A cone-shaped baffle stands in the mouth of a water nozzle, and the ring-shaped gap round it, 7.4 mm wide, forms the jet. Something has to hold it there, on the barrel's axis.

Its support is a vaned hub further back in the barrel, 20 mm across and 30 mm long, tapped M10 right through. From the hub's front face to the baffle's back face is 90 mm. The baffle's back face is 15 mm across, with an M10 thread 17 mm deep. Both are aluminium. Between them the barrel's bore is 62 mm, widening to 64.

The water pulls the baffle forward with 1.2 kN and may shake it sideways. An uneven gap spoils the jet. The baffle must come off for cleaning. The part is always wet; 60 are needed a year.

Stiffness matters more than strength, because any sideways movement of the baffle makes the gap uneven. I use a bar that only just hides behind the baffle's 15 mm back face: 14.28 mm. It is 1.43⁴ = 4.2 times as stiff as a plain 10 mm rod, and takes only 160 of the 3019 mm² where the bore is narrowest.

The material is bright stainless 304 bar, with its ends turned down and threaded M10. The thick part is exactly as long as the space between hub and baffle, so its two shoulders set the distance and square both pieces up when they are tightened.

The rear end is 24 mm long and uses most of the hub's thread. The front end is 15 mm, inside the baffle's 17. A 2.5 mm undercut behind each thread lets the shoulder seat. That is the weakest section: 7.8 mm across, with 1200 / 47.8 = 25 MPa.

With nothing to lock the two threads, shaking could unscrew them, and the water would then throw the baffle out. The smooth bar can't be held either, so undoing the baffle might unscrew the stem from the hub instead. I therefore set the rear thread in the hub with high-strength threadlocker, and the front one in the baffle with a medium grade, which lets go first and is renewed after each cleaning. Both need an activator, because threadlocker cures slowly on stainless steel. They also fill the threads, which keeps out the water that would make stainless steel seize in aluminium.

The part in CadQuery (millimetres):

```python
"""Baffle stem. z runs forward along the barrel, and the hub's front face lies at z = 180."""

import math
import cadquery as cq

NOZZLE_BORE = 64
MOUTH = 291
BELL, BAFFLE_GAP = 7, 7.4  # mouth and baffle are cones of 45 degrees; the 1370 mm2 between them pass 2900 L/min at 6.9 bar
VANES_FRONT = 180

STEM_REAR = VANES_FRONT
STEM_THREAD = 24
BAFFLE_NECK = 7.5
BAFFLE_REAR = MOUTH - BELL + BAFFLE_GAP * math.sqrt(2) - NOZZLE_BORE / 2 + BAFFLE_NECK


def make_baffle_stem():
    """Set in the hub with high-strength threadlocker, and in the baffle with a medium grade, both with activator."""
    tail = STEM_REAR - STEM_THREAD
    return (
        cq.Workplane("XZ")
        .polyline([(0, tail), (5, tail), (5, STEM_REAR - 2.5), (3.9, STEM_REAR - 2.5), (3.9, STEM_REAR), (7.14, STEM_REAR), (7.14, BAFFLE_REAR), (3.9, BAFFLE_REAR),
                   (3.9, BAFFLE_REAR + 2.5), (5, BAFFLE_REAR + 2.5), (5, BAFFLE_REAR + 15), (0, BAFFLE_REAR + 15)])
        .close()
        .revolve(360, (0, 0), (0, 1))
        .faces("<Z or >Z")
        .edges("%CIRCLE")
        .chamfer(1)
    )


result = make_baffle_stem()
```
